The rear shell of a drone's gimbal camera, 50,000 a year, closes the housing behind the lens module and helps to grip the two axles on which the camera pitches. Take the pitch axis (x) at the housing's centre as datum, y down and z rearward: the front shell meets it at z 0 with an outline of 24.4 × 17.4 mm and 3.6 mm corners, and takes 1.4 mm screws at x −7.4, y ±4.7; a 13 mm square sensor board centred at x 3.4 has its back at z 5; at x 12.2 a motor's 5 mm neck, its flats 4 mm apart fore and aft, enters with a 6.6 mm flange inside, and at x −12.2 a 5 mm hollow pin with a 7 mm flange. The fork round it has inner faces at x ±13 and a cross member 13.2 mm behind the axis; behind a barrel of 7.2 mm radius round the pin its top is flat, 4.8 mm above the axis, and must stop the camera at 40° upward, while a fork lug at 7.2 to 9 mm radius stops it at 100° downward, under 5 mN·m.

Weight off the pitch axis costs motor torque, so the shell is thin and shallow: 1.1 mm walls, 7.5 mm deep, moulded in PC-ABS. Its corners sweep at most √(7.5² + 8.7²) = 11.5 mm, clear of the fork's cross member at 13.2 mm.

Half-round seats in the side walls close over the motor's neck and the hollow pin; the neck's flats stop it slipping. Two ribs rise to z 5 and bear on the sensor board. The screws enter from the rear through 3 mm counterbores, with 1.5 mm left under the heads, and short ribs tie their bosses to the shell.

One lug on the top corner serves both stops. It reaches out to x −15.6, over the fork, at 7.6 to 9 mm radius. Its front face lies in the split and meets the fork's lug looking down. Its rear face slopes so that it lands flat on the fork's top at 40° upward. Looking down, the motor presses with only 5 mN·m / 8.3 mm = 0.6 N. Looking up, the lug bears on the fork 6.1 to 8.3 mm behind the axis, so the force is 5 mN·m / 7.2 mm = 0.7 N, still small.

The model, in build123d:

```python
"""Camera back."""

import math
from typing import NamedTuple
from build123d import *

FINE = 1.1  # gimbal links, battery case
DRAFT = 1.0
SHELL_DRAFT = 0.7  # deep shells
RIB = 1.0
GLUE = 0.05  # bond line


class Screw(NamedTuple):
    """A thread-forming screw, with the holes and bosses that take it."""
    d: float
    pilot: float
    clear: float
    sink: float  # counterbore for its head
    boss: float


SMALL_SCREW = Screw(1.4, 1.1, 1.6, 3.0, 3.2)


class Pancake(NamedTuple):
    """A gimbal motor: base on z = 0, flatted output hub toward +z"""
    base_d: float
    base_h: float
    base_flats: float
    rotor_d: float
    height: float
    neck: float  # length of the hub's neck
    neck_d: float
    neck_flats: float
    flange_d: float
    bore: float
    bearing: tuple


LITTLE = Pancake(12.2, 1.2, 11.6, 11, 5.2, 3.05, 5, 4, 6.6, 0, (1.5, 4, 1.2))
PITCH_RANGE = (-40, 100)
PITCH_LUG, PITCH_LUG_X = (7.6, 9), 15.6  # its radii, and how far it reaches over the yoke
CAMERA_W, CAMERA_H, CAMERA_R, CAMERA_FRONT, CAMERA_BACK = 24.4, 17.4, 3.6, 9, 7.5
LENS_X = 3.4
BEZEL = (20.2, 13.2, 1.2)
CAMERA_SCREWS = [(-7.4, 4.7), (-7.4, -4.7)]
YOKE_H = 4.8
IDLER_BEARING = (5, 8, 2.5)


def slope(degrees):
    return math.tan(math.radians(degrees))


def polar(r, degrees):
    return r * math.cos(math.radians(degrees)), r * math.sin(math.radians(degrees))


def oblong(x0, x1, y0, y1, r=0):
    return [(x0, y0, r), (x1, y0, r), (x1, y1, r), (x0, y1, r)]


def centred(w, h, r=0, x=0, y=0):
    return oblong(x - w / 2, x + w / 2, y - h / 2, y + h / 2, r)


def ring(corners, z=0.0, inset=0.0):
    """The outline through anticlockwise corners at height z, moved inward by inset (one value, or one a side)."""
    count = len(corners)
    insets = inset if isinstance(inset, list) else [inset] * count
    spots = [Vector(c[0], c[1], z) for c in corners]
    ways = [(spots[(k + 1) % count] - spots[k]).normalized() for k in range(count)]
    bends = []
    for k, corner in enumerate(corners):
        a, b = ways[k - 1], ways[k]
        turn = a.cross(b).Z
        spot = spots[k] + (b * insets[k - 1] - a * insets[k]) / turn
        if len(corner) < 3 or not corner[2]:
            bends.append((spot,))
            continue
        r = max(corner[2] - math.copysign(1, turn) * (insets[k - 1] + insets[k]) / 2, 0.3)
        half = math.acos(a.dot(b)) / 2
        bends.append((spot - a * r * math.tan(half), spot + (b - a).normalized() * r * (1 / math.cos(half) - 1), spot + b * r * math.tan(half)))
    edges = []
    for bend, following in zip(bends, bends[1:] + bends[:1]):
        if len(bend) == 3:
            edges.append(Edge.make_three_point_arc(*bend))
        edges.append(Edge.make_line(bend[-1], following[0]))
    return Wire(edges)


def stacked(*rings):
    return Solid.make_loft(list(rings), ruled=True)


def prism(corners, z0, z1, inset=0.0):
    return Solid.extrude(Face(ring(corners, z0, inset)), (0, 0, z1 - z0))


def tapered(corners, z0, z1, true_at, lean=DRAFT, inset=0.0):
    """A prism whose sides lean in going up (out, if lean is negative), at its true size at one height."""
    leans = lean if isinstance(lean, list) else [lean] * len(corners)
    return stacked(*(ring(corners, z, [inset / math.cos(math.radians(a)) + (z - true_at) * slope(a) for a in leans]) for z in (z0, z1)))


def cone(d0, d1, z0, z1, at=(0, 0)):
    plane = Plane((at[0], at[1], z0), x_dir=(1, 0, 0), z_dir=(0, 0, math.copysign(1, z1 - z0)))
    return Solid.make_cylinder(d0 / 2, abs(z1 - z0), plane) if d0 == d1 else Solid.make_cone(d0 / 2, d1 / 2, abs(z1 - z0), plane)


def rod(d, z0, z1, at=(0, 0)):
    return cone(d, d, z0, z1, at)


def peg(d, tip, root, at=(0, 0), lean=SHELL_DRAFT):
    """A boss, or the pin that forms a hole: d across at its tip, drafted toward its root."""
    return cone(d, d + 2 * abs(root - tip) * slope(lean), tip, root, at)


def rib(a, b, tip, root, t=RIB):
    """A rib from a to b, t thick at its free edge and drafted toward its root."""
    way = Vector(b[0] - a[0], b[1] - a[1])
    blade = tapered(oblong(0, way.length, -t / 2, t / 2), min(tip, root), max(tip, root), tip, math.copysign(SHELL_DRAFT, tip - root))
    return Pos(a[0], a[1]) * Rot(0, 0, math.degrees(math.atan2(way.Y, way.X))) * blade


def flatted(d, flats, z0, z1):
    """A round with two flats that face along x."""
    return (rod(d, z0, z1) & prism(centred(flats, 2 * d), z0 - 1, z1 + 1)).solid()


def sunk_hole(screw, at, seat, mouth, through):
    """Counterbore from its mouth to the head's seat, and the clearance hole on from there."""
    return [peg(screw.sink, seat, mouth, at), rod(screw.clear, seat, through, at)]


ALONG_X = Plane.YZ.location  # lays a shape built along z along +x: its x and y become y and z


def neck_seat(motor, z0, z1):
    return flatted(motor.neck_d + 2 * GLUE, motor.neck_flats + 2 * GLUE, z0, z1)


def camera_body(depth, wall=0.0):
    """Half of the camera, from its split on z = 0."""
    outline, edge = centred(CAMERA_W, CAMERA_H, CAMERA_R), 1 - 0.6 * wall
    top = depth - wall - (BEZEL[2] if wall and depth == CAMERA_FRONT else 0)
    return stacked(ring(outline, -wall, wall), ring(outline, top - edge, wall + depth * slope(DRAFT)), ring(outline, top, wall + depth * slope(DRAFT) + edge))


def camera_axle_seats():
    """In a half's own coordinates, where the pitch axis runs along x."""
    return [ALONG_X * Rot(0, 0, 90) * neck_seat(LITTLE, CAMERA_W / 2 - 2, CAMERA_W), ALONG_X * rod(IDLER_BEARING[0] + 2 * GLUE, -CAMERA_W, 2 - CAMERA_W / 2)]


def camera_sinks():
    return [hole for at in CAMERA_SCREWS for hole in sunk_hole(SMALL_SCREW, at, 1.5, CAMERA_BACK + 1, -0.1)]


def pitch_lug():
    """On the back half's top corner: looking up, its sloping face lands on the yoke; looking down, its face in the split meets the yoke's lug."""
    cos, sin = polar(1, -PITCH_RANGE[0])
    (inner, outer), sloping = PITCH_LUG, [(-r, (r * cos - YOKE_H) / sin) for r in PITCH_LUG]
    return ALONG_X * prism([(-outer, 0), (-inner, 0), *sloping], -PITCH_LUG_X, CAMERA_R - CAMERA_W / 2 - 1)


SENSOR_BACK = 5  # of the camera module, behind the pitch axis

with BuildPart() as back:
    add(camera_body(CAMERA_BACK))
    add(camera_body(CAMERA_BACK, FINE), mode=Mode.SUBTRACT)
    add(pitch_lug())
    add([peg(SMALL_SCREW.sink + 1.8, 0, CAMERA_BACK - 0.7, at) for at in CAMERA_SCREWS])
    add([rib((x, y), (x, math.copysign(CAMERA_H / 2 - 0.7, y)), 0.3, CAMERA_BACK - 1, 2.4) for x, y in CAMERA_SCREWS])
    add([rib((LENS_X - 5, y), (LENS_X + 5, y), SENSOR_BACK, CAMERA_BACK - 0.7) for y in (4.5, -4.5)])  # the sensor board bears here
    add(camera_sinks(), mode=Mode.SUBTRACT)
    add(camera_axle_seats(), mode=Mode.SUBTRACT)

result = back.part
```
